Needed: the propeller of a survey vehicle that cruises at 1.5 m/s against 18 N of drag.

- It turns in a duct of 136 mm bore, driven directly by a motor that gives 1.6 N m, 3.2 N m at peak, at up to 2,500 rpm.
- Along the shaft, from the propeller's middle: a fixed hub, 32 mm across, ends 14 mm ahead; steering vanes begin 30 mm behind.
- The shaft is 10 mm. A cross pin, 3 mm thick and 22 mm long, sits 10.5 mm ahead of the middle and drives the propeller.
- A nut and washer close against the shaft's shoulder 12 mm behind the middle. They must not depend on the propeller's material to stay tight.
- It comes off at sea for cleaning or exchange, sternward, once the duct's aft half has been unscrewed and taken off with the vanes in it.
- Seawater, with sand and weed.
- 12 a year, and no money for a mould.

Without a mould, three twisted blades are either milled from solid or sintered. PA12 sintered with the axis upright costs less, and its layers run along the blades.

The diameter is 132 mm, 2 mm clear of the duct. With 110 mm of pitch, 1,100 rpm would advance 2.0 m/s; at 1.5 m/s that is 26% slip.

The root is the weak point. At peak torque the thrust is roughly 2π × 3.2/0.11 = 183 N, or about 65 N on each blade with its share of torque. At the hub a blade is 24 mm wide and 5.8 mm thick, which gives about 25 MPa. PA12 breaks near 45.

The hub is 32 mm across, flush with the fixed one, and 23.5 mm long, so it ends 0.5 mm short of the shaft's shoulder. A slot 3 mm deep across its front takes the pin, which presses on it with 11 MPa at peak. The bore is 10.3 mm, so the propeller pulls off by hand.

That 0.5 mm is play along the shaft: from the slot's floor, which thrust ahead holds against the pin, to its aft end the hub measures 20.5 mm, and the pin and the washer stand 21 mm apart. Sintering strays by about 0.3 mm, so a hub drawn to fill the 21 mm can come out long, and then the nut clamps nylon instead of closing on the shoulder. With the play, even a long hub stays 0.2 mm clear.

The part in CadQuery (millimetres):

```python
"""Propeller."""

from math import atan, degrees, pi
import cadquery as cq

HUB_R = 16
PROP_D = 132
PROP_PITCH = 110
PROP_BLADES = 3
PROP_HUB = 24  # from the hub's front to the shaft's shoulder
PROP_END = PROP_HUB / 2 - 0.5  # the hub's aft end stops short of the shoulder, so that the nut never clamps nylon
BLADE = [(13, 22, 6), (28, 32, 5), (44, 40, 4), (58, 44, 3), (68, 44, 2.4)]  # radius, chord, thickness
SHAFT_TURN = 26

sections = [
    cq.Workplane("YZ", origin=(r, 0, 0))
    .ellipse(chord / 2, thick / 2, rotation_angle=degrees(atan(PROP_PITCH / (2 * pi * r))))
    .val()
    for r, chord, thick in BLADE
]
disc = cq.Workplane("XY").cylinder(2 * PROP_HUB, PROP_D / 2).rotate((0, 0, 0), (0, 0, 1), 180)
blade = cq.Workplane(obj=cq.Solid.makeLoft(sections)).intersect(disc)

propeller = (
    cq.Workplane("ZX")
    .moveTo(-PROP_HUB / 2, 5.6)
    .lineTo(-PROP_HUB / 2, HUB_R)
    .lineTo(PROP_END - 2, HUB_R)
    .radiusArc((PROP_END, HUB_R - 2), 2)
    .lineTo(PROP_END, 5.15)
    .lineTo(0.5 - PROP_HUB / 2, 5.15)
    .close()
    .revolve(360, (0, 0, 0), (1, 0, 0))
)
for i in range(PROP_BLADES):
    propeller = propeller.union(blade.rotate((0, 0, 0), (0, 0, 1), 30 - SHAFT_TURN + i * 360 / PROP_BLADES))

# takes the drive pin
pin_slot = cq.Workplane("YZ").center(0, -PROP_HUB / 2).rect(3.3, 6).extrude(11.5, both=True)
propeller = propeller.cut(pin_slot)

result = propeller
```
